This part carries a robot's forearm on its elbow joint and turns the arm's line through 90°.

- Datum: centre of the elbow joint's face, 116 mm across. The forearm's face, 75 mm across, is square to it; its centre lies 62 mm to the side and 52.5 mm behind.
- Elbow face: ten M4 hexagon screws, which stand in this part, on a 104 mm circle, 95 mm centring ring, a 4×8 mm key 52.4 mm out on the forearm's side.
- Forearm face: eight M4 on a 63 mm circle, 54 mm centring ring, a 4×8 mm key 31.9 mm out on the elbow face's side, 9° aside from the bend's plane: to the left, seen from the forearm with the elbow face up.
- The joint's gear is greased through this part: an inlet 33 mm from the elbow axis, opposite the key, fed from outside and sealed at the face.
- Four wires pass from face to face.
- Moment up to 230 N·m when a brake slips.
- Smooth outside, light, IP54. 2,000 a year.

Two faces of different size at right angles, a hollow inside and a smooth skin: milled from solid, most of the block would become chips. I cast it in A380 and machine only the two faces and the grease way.

The skin is a row of circles that fans round the inside of the bend, from 116 to 75 mm. The back is up to 7 mm fuller than a plain elliptic bend, which gives the wires and the cores more room. Walls are about 4 mm. At the narrow end that gives a section modulus near 15,000 mm³, so 230 N·m makes 15 MPa.

Two cores, drawn out through the two faces with 1.5° draft, meet inside and leave the way for the wires. Ribs 7 mm wide stand along the walls; they take the M4 threads and back up the keys.

The grease way is drilled from the rim, 4 mm behind the elbow face, to an O-ring seat at the inlet. An M3 screw closes it.

The model, in CadQuery:

```python
"""Elbow bend."""

import math
import cadquery as cq

WRIST_OFFSET = 109.15
PITCH = {2: 0.4, 3: 0.5, 4: 0.7, 6: 1, 8: 1, 12: 1.5}
COUNTERBORE = {3: 6, 4: 7.5, 6: 11}
DRILL_PAST = 3  # pitches of drilled hole under a blind thread
CAST_STOCK = 0.4
CORE_DRAFT = 1.5


class LARGE:
    barrel_d, port_d, port = 117, 116, 67
    r = barrel_d / 2
    screw, coupling_count, coupling_circle, coupling_length, grease_back = 4, 10, 104, 10, 4
    flange, pilot_d, key, key_turn, grease_inlet = 3, 95, (4, 8), 0, 33
    boss_w = 7


class SMALL:
    barrel_d, port_d, out, port = 75.6, 75, 48.65, 46
    r = barrel_d / 2
    coupling_count, coupling_circle = 8, 63


PILOT_DEPTH = 2
GREASE_D, GREASE_RIB, GREASE_THREAD, SPOT_FACE = 2.5, 7.6, 5.5, 0.5
GREASE_RING_SEAT = (5.1, 0.75)
KEY_OUT, KEY_PLAY = 0.4, 0.03  # a coupling's key lies so far outside the screws' circle


class ROOT(SMALL):
    screw, coupling_length, flange, pilot_d, boss_w = 4, 14, 6, 54, 7
    key, key_turn = LARGE.key, 9


ELBOW_RISE = LARGE.port - WRIST_OFFSET + SMALL.out + SMALL.port
ELBOW_REACH = 62
ELBOW_SWELL = 7  # how much fuller than an elliptic bend its back is
ELBOW_WALL = 4


def tan(angle):
    return math.tan(math.radians(angle))


def polar(r, angle):
    return r * math.cos(math.radians(angle)), r * math.sin(math.radians(angle))


def bolt_circle(d, count):
    """Evenly spaced points that straddle the X axis."""
    return [polar(d / 2, (k + 0.5) * 360 / count) for k in range(count)]


def holes(body, face, points, d, depth):
    """Drills into a face of the body."""
    return body.cut(cq.Workplane(face).pushPoints(points).circle(d / 2).extrude(-depth))


def tapped_holes(body, face, points, d, depth):
    body = holes(body, face, points, d - PITCH[d], depth + DRILL_PAST * PITCH[d])
    return holes(body, face, points, d, depth)


def rib(inner, outer, width, z_tip, z_root, draft=CORE_DRAFT):
    """A round-ended rib along X that thickens from z_tip to z_root."""
    more = 2 * abs(z_root - z_tip) * tan(draft)
    return (
        cq.Workplane("XY", origin=((inner + outer) / 2, 0, z_tip))
        .slot2D(outer - inner, width)
        .workplane(offset=z_root - z_tip)
        .slot2D(outer - inner + more, width + more)
        .loft(ruled=True)
    )


def coupling_points(size):
    return bolt_circle(size.coupling_circle, size.coupling_count)


def coupling_thread(size):
    return size.coupling_length - size.flange + 1.5


def cut_keyway(body, size, face):
    width, length = size.key
    place = polar(-size.coupling_circle / 2 - KEY_OUT, size.key_turn)
    return body.cut(
        cq.Workplane(face)
        .pushPoints([place])
        .slot2D(length + 0.2, width + KEY_PLAY, size.key_turn)
        .extrude(-width / 2)
    )


def port_core(size, depth, wall, grease_rib=True):
    """The room behind a cast port, between its screw bosses. The port's face is z = 0."""
    r = size.port_d / 2 - wall
    core = (
        cq.Workplane("XZ")
        .polyline([(0, 1), (r, 1), (r - (depth + 1) * tan(CORE_DRAFT), -depth), (0, -depth)])
        .close()
        .revolve(360, (0, 0), (0, 1))
    )
    boss, key_boss = (
        rib(size.pilot_d / 2 - CAST_STOCK, size.r + 5, width, 2, -depth - 1)
        for width in (size.boss_w, size.key[0] + 3)
    )
    for k in range(size.coupling_count):
        core = core.cut(boss.rotate((0, 0, 0), (0, 0, 1), (k + 0.5) * 360 / size.coupling_count))
    core = core.cut(key_boss.rotate((0, 0, 0), (0, 0, 1), 180 + size.key_turn))
    if size.key_turn:  # a web joins it to the screw's boss beside it
        web_angle = 180 + (size.key_turn + 180 / size.coupling_count) / 2
        core = core.cut(key_boss.rotate((0, 0, 0), (0, 0, 1), web_angle))
    if grease_rib:
        core = core.cut(rib(size.grease_inlet - GREASE_RIB / 2 + 0.2, size.r + 5, GREASE_RIB - 0.4, 2, -depth - 1))
    return core


def port_room(size, d, depth):
    """A round pocket that leaves the grease rib standing."""
    grease_rib = (
        cq.Workplane("XY")
        .center(size.grease_inlet + (size.r - GREASE_RIB) / 2, 0)
        .slot2D(size.r, GREASE_RIB)
        .extrude(-depth)
    )
    return (
        cq.Workplane("XY")
        .circle(d / 2)
        .extrude(-depth)
        .cut(grease_rib)
        .edges("|Z")
        .edges(">X")
        .fillet(4.5)
    )


def grease_seat(size, face):
    """Where the grease screw's head bears, beside a port."""
    origin = face.toWorldCoords((size.port_d / 2 - SPOT_FACE, 0, -size.grease_back))
    return cq.Plane(origin=origin, xDir=face.zDir * -1, normal=face.xDir)


def grease_way(size):
    return size.port_d / 2 - SPOT_FACE - size.grease_inlet + 0.4


def machine_port(body, size, face):
    """Pilot, threads, keyway and the drilled grease way, which an O-ring seals to an output flange."""
    body = body.cut(cq.Workplane(obj=port_room(size, size.pilot_d, PILOT_DEPTH).val().moved(cq.Location(face))))
    body = tapped_holes(body, face, coupling_points(size), size.screw, coupling_thread(size))
    body = cut_keyway(body, size, face)
    body = holes(body, face, [(size.grease_inlet, 0)], *GREASE_RING_SEAT)
    body = holes(body, face, [(size.grease_inlet, 0)], GREASE_D - 0.5, size.grease_back)
    seat = grease_seat(size, face)
    body = body.cut(cq.Workplane(seat).circle(COUNTERBORE[3] / 2).extrude(20))
    body = holes(body, seat, [(0, 0)], GREASE_D, grease_way(size))
    point = cq.Solid.makeCone(  # the drill's point
        GREASE_D / 2, 0, 0.3 * GREASE_D, seat.toWorldCoords((0, 0, -grease_way(size))), seat.zDir * -1
    )
    body = body.cut(cq.Workplane(obj=point))
    return holes(body, seat, [(0, 0)], 3, GREASE_THREAD)


ELBOW_LARGE_FACE = cq.Plane(origin=(0, 0, 0), xDir=(-1, 0, 0), normal=(0, 0, 1))
ELBOW_SMALL_FACE = cq.Plane(origin=(ELBOW_REACH, 0, -ELBOW_RISE), xDir=(0, 0, -1), normal=(1, 0, 0))


def elbow_body(inset=0):
    """Circles that fan round the inside of the bend, from the large face to the small one."""
    circles = []
    for angle in range(0, 91, 15):
        c, s = polar(1, angle)
        swell = cq.Vector(-c, 0, -s) * (ELBOW_SWELL * (2 * c * s) ** 2)
        back = cq.Vector(
            ELBOW_REACH - (ELBOW_REACH + LARGE.port_d / 2) * c, 0, -(ELBOW_RISE + SMALL.port_d / 2) * s
        ) + swell
        throat = cq.Vector(
            ELBOW_REACH - (ELBOW_REACH - LARGE.port_d / 2) * c, 0, -(ELBOW_RISE - SMALL.port_d / 2) * s
        )
        across = throat - back
        plane = cq.Plane(origin=(back + throat) * 0.5, xDir=across, normal=across.cross(cq.Vector(0, 1, 0)))
        circles.append(cq.Workplane(plane).circle(across.Length / 2 - inset).val())
    return cq.Workplane(obj=cq.Solid.makeLoft(circles))


def elbow_rooms():
    """What the cores of the large and the small end take out."""
    rooms = []
    for face, core in (
        (ELBOW_LARGE_FACE, port_core(LARGE, 90, ELBOW_WALL + 0.1)),
        (ELBOW_SMALL_FACE, port_core(ROOT, 34, ELBOW_WALL + 0.1, grease_rib=False)),
    ):
        room = cq.Workplane(obj=core.val().moved(cq.Location(face)))
        rooms.append(room.intersect(elbow_body(ELBOW_WALL)))
    return rooms


elbow = elbow_body()
for room in elbow_rooms():
    elbow = elbow.cut(room)
elbow = machine_port(elbow, LARGE, ELBOW_LARGE_FACE)
elbow = holes(elbow, ELBOW_SMALL_FACE, [(0, 0)], ROOT.pilot_d, PILOT_DEPTH)
elbow = tapped_holes(elbow, ELBOW_SMALL_FACE, coupling_points(ROOT), ROOT.screw, coupling_thread(ROOT))
elbow = cut_keyway(elbow, ROOT, ELBOW_SMALL_FACE)

result = elbow
```
